- Moving half of the hinge that opens a satellite's solar panel by 145°, once, in vacuum.
- Datum: the middle of a 2.96 mm steel axle along y. Folded, the panel lies toward −x.
- The fixed half has knuckles from y = ±26 outward, and its plate reaches up to z = −2.8, under the axle −3.4. Room ends at z = 3.3.
- The fixed half also has a boss at y = ±8, from x = 3.3 outward and up to z = 3. At 145° the leaf's face z = 0 stops on it, 4 to 5.2 mm from the axle's middle.
- Folded, the leaf's underside holds down a switch's button at (−14, 8). Free, the button stands up to z = −1.8; it switches after 0.4 mm and has 1.1 mm of travel.
- The panel is a 1.6 mm board lying on z = 0. Its root edge is parallel to the axle at x = −10 and must be squared there. It has 2.9 mm holes at (−17, 26) and (−17, −17).
- Two springs, 4.5 mm across, sit at y = ±9 to ±22.5; each pushes up with a 7 mm leg.
- Once open, two sprung pins of 2.6 mm with 7° cones enter at y = ±3.2, toward the axle, and must take up all play. They slide in the fixed half's boss, from +x, with their axes at z = −0.5.
- The panel's stop blow is 0.8 N m.
- Four a year.

The room ends 3.3 mm above the axis, and below it at 2.8 mm, or 3.4 mm right under the axle. A 2.6 mm plate and knuckles of 3 mm radius fit in. It is milled from phosphor bronze on both sides, the bore is reamed from both ends, and it is nickel-plated with masking.

Three knuckles share the axle. The outer ones end at y = ±25.9, 0.1 mm from the fixed half. The middle one, ±5.4 mm, holds the lock holes: 2.8 mm wide and turned 7° from the open position, so each pin's cone lies along one flank and wedges the leaf against its stop.

Ribs end at x = −10, and the board's root is pushed against them before its screws are tightened. Hollowed from below, they leave a 0.75 mm hood on which each spring's leg pushes.

The stop blow pries at the board over the 7 mm from root to screws: 110 N, 55 N a screw. The plate gives each M2.5 screw about five turns.

The model, in build123d:

```python
"""Wing leaf."""

from collections import namedtuple
from build123d import *

SIDE = 100
RAIL_T = 1.6
SKIN = SIDE / 2 - RAIL_T
HINGE_Z = 53.2
OPEN = 145
BASE_Z = SKIN - HINGE_Z
AXLE_D = 3
KNUCKLE_R = 3
OUTER_KNUCKLE = (22.5, 25.9)
MID_KNUCKLE = 5.4
HOOD_Y = 9
SWING = 3.3  # room round the axle for the other leaf
LEAF_T = 2
LEAF_W = 24
WING_LEAF_T, WING_LEAF_Y, WING_SCREWS = 2.6, (-32, 32), [(-17, 26), (-17, -17)]
RIB_W, HOOD_W, TOOL_R = 10, 8, 1.3  # the wing's root is pushed against the ribs, which square it to the axle
LOCK_Y = 3.2
LOCK_D = 2.8
LOCK_TAPER = 7  # self-locking: the pin's cone lies along one flank of its hole, and wedges the leaf against its stop
Spring = namedtuple("Spring", "wire r pitch coils leg preload floor spread")  # one leg's tip lies on a floor so far under the axis; the other is spread from it
HINGE_SPRING = Spring(0.5, 2, 0.56, 21, 7, 140, -BASE_Z - LEAF_T, OPEN)  # each 5.4 N mm open and 10.9 folded, against 2.7 of drag
SPRING_Y = (HOOD_Y + OUTER_KNUCKLE[0]) / 2
HIGH = (Align.CENTER, Align.CENTER, Align.MAX)


def looking(at, toward):
    """A place whose z points that way."""
    return Plane(origin=at, z_dir=toward).location


def flat(points, z):
    return [Pos(x, y, z) for x, y in points]


def hole(places, d, depth):
    with Locations(*places):
        Cylinder(d / 2, depth, align=HIGH, mode=Mode.SUBTRACT)


def pad(size, z, height, r=0, at=(0, 0), mode=Mode.ADD):
    """A rectangle with corners of radius r, extruded from z."""
    with BuildSketch(Plane.XY.offset(z)) as outline:
        with Locations(at):
            RectangleRounded(size[0], size[1], r) if r else Rectangle(size[0], size[1])
    extrude(outline.sketch, amount=height, mode=mode)


def pocket(size, z, height, r=0, at=(0, 0)):
    pad(size, z, height, r, at, Mode.SUBTRACT)


def block(x, y, z, mode=Mode.ADD):
    """A box from its three spans."""
    with Locations((sum(x) / 2, sum(y) / 2, sum(z) / 2)):
        Box(abs(x[1] - x[0]), abs(y[1] - y[0]), abs(z[1] - z[0]), mode=mode)


def both(span):
    return span, (-span[1], -span[0])


def knuckle(span):
    with Locations(Pos(0, sum(span) / 2) * Rot(90, 0, 0)):
        Cylinder(KNUCKLE_R, abs(span[1] - span[0]))


LOCK_HOLES = [Rot(0, LOCK_TAPER - OPEN, 0) * looking((KNUCKLE_R, side * LOCK_Y, 0), (1, 0, 0)) for side in (-1, 1)]

with BuildPart() as leaf:
    with BuildSketch(Plane.XY.offset(-WING_LEAF_T)) as plate:
        with Locations((-SWING, sum(WING_LEAF_Y) / 2)):
            Rectangle(LEAF_W - SWING, WING_LEAF_Y[1] - WING_LEAF_Y[0], align=(Align.MAX, Align.CENTER))
        chamfer(plate.vertices().group_by(Axis.X)[0], 4)
    extrude(amount=WING_LEAF_T)
    for span in both((HOOD_Y, OUTER_KNUCKLE[1])):
        block((-RIB_W, -SWING), span, (0, KNUCKLE_R))
    for span in both(OUTER_KNUCKLE):
        block((-SWING, 0), span, (-WING_LEAF_T, KNUCKLE_R))
    block((-SWING, 0), (-MID_KNUCKLE, MID_KNUCKLE), (-WING_LEAF_T, 0))
    for span in (*both(OUTER_KNUCKLE), (-MID_KNUCKLE, MID_KNUCKLE)):
        knuckle(span)
        block((-KNUCKLE_R / 2, 0), span, (-KNUCKLE_R, 0))
    for side in (-1, 1):  # a hood over each spring's legs
        pocket((2 * HOOD_W, OUTER_KNUCKLE[0] - HOOD_Y), -KNUCKLE_R, KNUCKLE_R + HINGE_SPRING.r + HINGE_SPRING.wire / 2, TOOL_R, (0, side * SPRING_Y))
        pocket((2 * (SWING + TOOL_R), LEAF_W), 0, -WING_LEAF_T, TOOL_R, (0, side * (OUTER_KNUCKLE[1] + LEAF_W / 2)))  # room for the body's knuckle
    hole([looking((0, OUTER_KNUCKLE[1], 0), (0, 1, 0))], AXLE_D, 2 * OUTER_KNUCKLE[1])
    hole(LOCK_HOLES, LOCK_D, KNUCKLE_R)
    hole(flat(WING_SCREWS, 0), 2.5, WING_LEAF_T)

result = leaf.part
```
